This plate carries a power module's circuit and passes its heat, about 680 W, to a heat sink.

- Below: a flat sink, footprint 106.4 x 61.4 mm, with four M6 bolts on 93 x 48 mm about the centre, each pulling 5 kN.
- Above: two alumina tiles with copper backs of 33 x 48 mm, centred 18 mm either side of the middle along the length. They are soldered on at 227 °C.
- At each bolt: a hollow brass rivet with a 7.4 mm spigot and a 10 mm flange resting on the plate. Its lower end is flared at 45 degrees to 8.6 mm diameter and must stop 0.2 mm short of the sink.

Keep the plate under 200 g. It works at 80 °C in a closed cabinet. We need 50,000 a year.

The plate must conduct well, take solder and not shrink far more than alumina. Aluminium would be lighter, but it expands about 23 millionths per kelvin against copper's 17 and alumina's 7. So I use copper, blanked from half-hard strip and nickel plated.

At 3 mm it weighs about 170 g. Under the tiles, 680 W spread evenly costs only 680 x 0.003 / (390 x 0.00317) = 1.65 K.

The outline fills the 106.4 x 61.4 mm footprint, with 5 mm corner radii that suit blanking. The four holes are 7.7 mm, giving the spigots 0.3 mm of play. From below they are countersunk to 9 mm, so the flare seats in the cone and stays off the sink. Each flange bears on a ring of 32 mm², where 5 kN gives 156 MPa.

The plate is shown flat, as bolted down. It is pressed slightly convex towards the sink beforehand, to a radius of 4500 mm or 0.3 mm over its length, because soldering pulls it hollow.

CAD program (build123d, mm):

```python
"""Baseplate."""

from build123d import *

BASE_L, BASE_W, BASE_T, BASE_R = 106.4, 61.4, 3, 5
FIX_X = 93
FIX_Y = 48
SEAT_D, SINK_D = 7.7, 9  # seat of a bush, countersunk from below for its flare

# Drawn as mounted: soldering takes out most of the pressed bow, and the bolts the rest
with BuildPart() as plate:
    with BuildSketch():
        RectangleRounded(BASE_L, BASE_W, BASE_R)
        with GridLocations(FIX_X, FIX_Y, 2, 2):
            Circle(SEAT_D / 2, mode=Mode.SUBTRACT)
    extrude(amount=BASE_T)
    chamfer(plate.edges().group_by(Axis.Z)[0].filter_by(lambda e: e.is_closed), (SINK_D - SEAT_D) / 2)

result = plate.part
```
